- Forms the foot of a fork leg and holds one end of a wheel's axle, or of a castor's bridge.
- Datum: the axle's centre, on the leg's vertical axis. The wheel's middle is 63 mm to one side.
- Leg: tube 39 mm outside and 34 mm inside, ending 35 mm up. Two lugs, 6 mm wide and 3 mm long, point down from it, toward and away from the wheel.
- Wheel: needs a flat face 50 mm from its middle.
- Axle: 12 mm with flats 10 apart, entering from below. The bridge uses an M10 screw, 1 mm higher, and its top lies against the foot 20 mm up.
- Torque plate: on the outer face, reaching 19 mm up, with M4 screws at ±10.5 mm across and ±12 mm up; 390 N on each. It alone holds the flats.
- Suspension rod: ends 43 mm up, with an M6 thread.
- Side load: 115 N.
- Outdoors; 80 a year.

The foot joins a round leg to a flat blade. I turn it from 6061-T6 bar at the leg's 39 mm, then mill the rest away to leave a blade 7 mm thick.

A 33.6 mm spigot enters the leg, and two notches take its lugs. They set the blade's angle for welding. The M4 threads are tapped after welding, and the whole is powder coated with these threads, the blade's two faces and the seat of the rod's screw masked: the coat would choke the threads, and creep where it is clamped.

The slot is 10.6 mm wide and open below. It passes the M10 screw and never touches the axle's flats, because their pressure would crush aluminium. Its top, 6 mm above the datum, carries the weight.

A 6.6 mm hole with an 11 mm counterbore lets a screw pull the rod down from below, with 14 mm of metal under its head. The 390 N of a lower M4 screw, 18 mm below the slot's top, bend the blade beside the slot with about 50 MPa.

The part in build123d (millimetres):

```python
"""Dropout. z = 0 is the axle; the blade stands on the -x side of the leg's axis, and is tapped for a torque plate."""

from build123d import *

BUMP = 50
CLEAR = {3: 3.4, 4: 4.5, 5: 5.5, 6: 6.6, 8: 9, 10: 11, 12: 13}
LEG_X = 63
TUBE_Z = 358
LOWER_Z = 285
LOWER_FOOT = 39
LOWER_BORE = 34
LUG_W, LUG_H, LUG_FLOOR, WELD_PLAY = 6, 3, 16.5, 0.1  # two lugs on the leg's foot clock its dropout for welding
AXLE_Z, DROPOUT_GAP, BLADE_T, BLADE_Z, BLADE_EDGE, FOOT_Z, AXLE_FLATS = 250, 100, 7, 232, 4, 270, 10  # 100 mm front hub spacing
BUMPER_L = 12
GUIDE_FLANGE = 3
FOOT_COUNTERBORE = 11
GUIDE_BOTTOM = TUBE_Z - GUIDE_FLANGE
FOOT_TOP = GUIDE_BOTTOM - BUMP - BUMPER_L
FOOT_SEAT = FOOT_TOP - 14
AXLE_THREAD = 12
TORQUE_SCREWS = [(x, y) for x in (-10.5, 10.5) for y in (-12, 12)]
DROPOUT_SLOT = AXLE_FLATS + 0.6
UP = (0, 0, 1)
RIGHT = (1, 0, 0)
FAR = (0, 1, 0)
BOTTOM = (Align.CENTER, Align.CENTER, Align.MIN)
CUT = Mode.SUBTRACT


def at(x, y, z, normal=UP, along=None):
    """A place whose z axis is normal and whose x axis is along."""
    along = along or (FAR if abs(Vector(normal).X) > 0.99 else RIGHT)
    return Location(Plane((x, y, z), along, normal))


def outline(*corners, on=Plane.XY):
    """A closed sketch through corners (u, v). A third number rounds that corner, or chamfers it if negative."""
    with BuildSketch(on) as sketch:
        Polygon(*[corner[:2] for corner in corners], align=None)
        for u, v, size in (corner for corner in corners if len(corner) > 2):
            vertex = sketch.vertices().sort_by_distance((u, v, 0))[0]
            fillet(vertex, size) if size > 0 else chamfer(vertex, -size)
    return sketch.sketch


def turned(*corners, mode=Mode.ADD):
    """Revolves the half section (radius, z) about Z."""
    revolve(outline(*corners, on=Plane.XZ), Axis.Z, mode=mode)


def block(x0, x1, y0, y1, z0, z1, radius=0, mode=Mode.ADD):
    """A block between these faces; radius rounds its upright edges."""
    corners = [(x, y, radius) if radius else (x, y) for x, y in ((x0, y0), (x1, y0), (x1, y1), (x0, y1))]
    extrude(outline(*corners, on=Plane.XY.offset(z0)), z1 - z0, dir=UP, mode=mode)


def drill(places, d, depth, point=False):
    """Holes that enter at each place against its z axis; point leaves the drill's cone under them."""
    with Locations(*places):
        Cylinder(d / 2, depth, align=(Align.CENTER, Align.CENTER, Align.MAX), mode=CUT)
    if point:
        with Locations(*[place * Pos(0, 0, -depth) * Rot(180, 0, 0) for place in places]):
            Cone(d / 2, 0, 0.3 * d, align=BOTTOM, mode=CUT)


BLADE_THREADS = [at(DROPOUT_GAP / 2 + BLADE_T - LEG_X, y, z, RIGHT) for y, z in TORQUE_SCREWS]

z = lambda height: height - AXLE_Z
r, spigot, inner = LOWER_FOOT / 2, LOWER_BORE / 2 - 0.2, DROPOUT_GAP / 2 - LEG_X
slot = DROPOUT_SLOT / 2
with BuildPart() as dropout:
    turned((0, z(BLADE_Z)), (r, z(BLADE_Z), -BLADE_EDGE), (r, z(LOWER_Z)), (spigot, z(LOWER_Z)), (spigot, z(FOOT_TOP), -1), (0, z(FOOT_TOP)))
    block(-r, inner, -r, r, z(BLADE_Z), z(FOOT_Z), mode=CUT)
    block(inner + BLADE_T, r, -r, r, z(BLADE_Z), z(FOOT_Z), mode=CUT)
    extrude(outline((-slot, z(BLADE_Z)), (slot, z(BLADE_Z)), (slot, AXLE_THREAD / 2, 3), (-slot, AXLE_THREAD / 2, 3), on=Plane.YZ), -r, dir=RIGHT, mode=CUT)
    w, low = (LUG_W + WELD_PLAY) / 2, z(LOWER_Z - LUG_H - 2)
    for s in (-1, 1):  # notches for the leg's lugs
        extrude(outline((-w, low, 2), (w, low, 2), (w, z(FOOT_TOP)), (-w, z(FOOT_TOP)), on=Plane.YZ.offset(s * LUG_FLOOR)), r, dir=(s, 0, 0), mode=CUT)
    drill([at(0, 0, z(FOOT_TOP))], CLEAR[6], FOOT_TOP - FOOT_Z)
    drill([at(0, 0, z(FOOT_SEAT))], FOOT_COUNTERBORE, FOOT_SEAT - FOOT_Z)
    drill(BLADE_THREADS, 4, BLADE_T)

result = dropout.part
```
